On each side of a robot, a rod must tie the swinging drive unit to the front wheel's arm, so that motor torque helps to lift that wheel.

From the lower pin's centre, the upper pin lies 40 mm back and 142 mm up. Both pins are 10 mm across and parallel. Each turns in a flanged plastic bush that the rod carries: 12 mm outside, 10 long including a 1 mm flange, 18 over the flange. Along each pin there is 10.2 mm between the neighbour's face and the screw's head.

The worst load is a bump during hard braking: 196 N m on the drive unit, at 77 mm from the rod's line, presses it with about 2.5 kN. In use it turns on its lower pin by some 10 degrees each way. It hangs low, in dust and splashes.

Quantity: 40 a year.

The force runs straight between two parallel pins, so a flat bar with two eyes is enough. It is laser-cut from 8 mm S235, and both eyes are drilled and reamed to 12 mm for their bushes. Their centres are sqrt(40² + 142²) = 147.5 mm apart. Zinc plating protects it.

The 8 mm thickness suits the bush: 1 mm of flange on one side, 8 in the eye and 1 standing out make 10 mm, which leaves 0.2 mm of play along the pin.

The eyes are 22 mm across. That backs the 18 mm flange and leaves 5 mm of metal round the bore: 2,500 N / 80 mm2 = 31 MPa. The shank is 12 mm wide and carries 26 MPa. In compression it yields at about 23 kN, before it can buckle, so there is no need for a deeper section. Fillets of 8 mm join shank and eyes.

The model, in build123d:

```python
"""Link, drawn flat: the lower pin's axis passes through the origin, and x runs to the upper pin.

LINK_FOOT and LINK_HEAD are the lower and upper pin's places on the robot, (back, up) from the floor under the drive wheel's axle.
"""

import math
from build123d import *

LINK_FOOT, LINK_HEAD = (-190, 108), (-150, 250)
LINK_T = 8
LINK_W = 12
LINK_EYE = 22
LINK_BORE = 12
LINK_L = math.dist(LINK_FOOT, LINK_HEAD)

with BuildPart() as link:
    with BuildSketch() as shape:
        Rectangle(LINK_L, LINK_W, align=(Align.MIN, Align.CENTER))
        with Locations((0, 0), (LINK_L, 0)):
            Circle(LINK_EYE / 2)
        fillet([v for v in shape.vertices() if abs(abs(v.Y) - LINK_W / 2) < 0.01], 8)
        with Locations((0, 0), (LINK_L, 0)):
            Circle(LINK_BORE / 2, mode=Mode.SUBTRACT)
    extrude(amount=LINK_T)

result = link.part
```
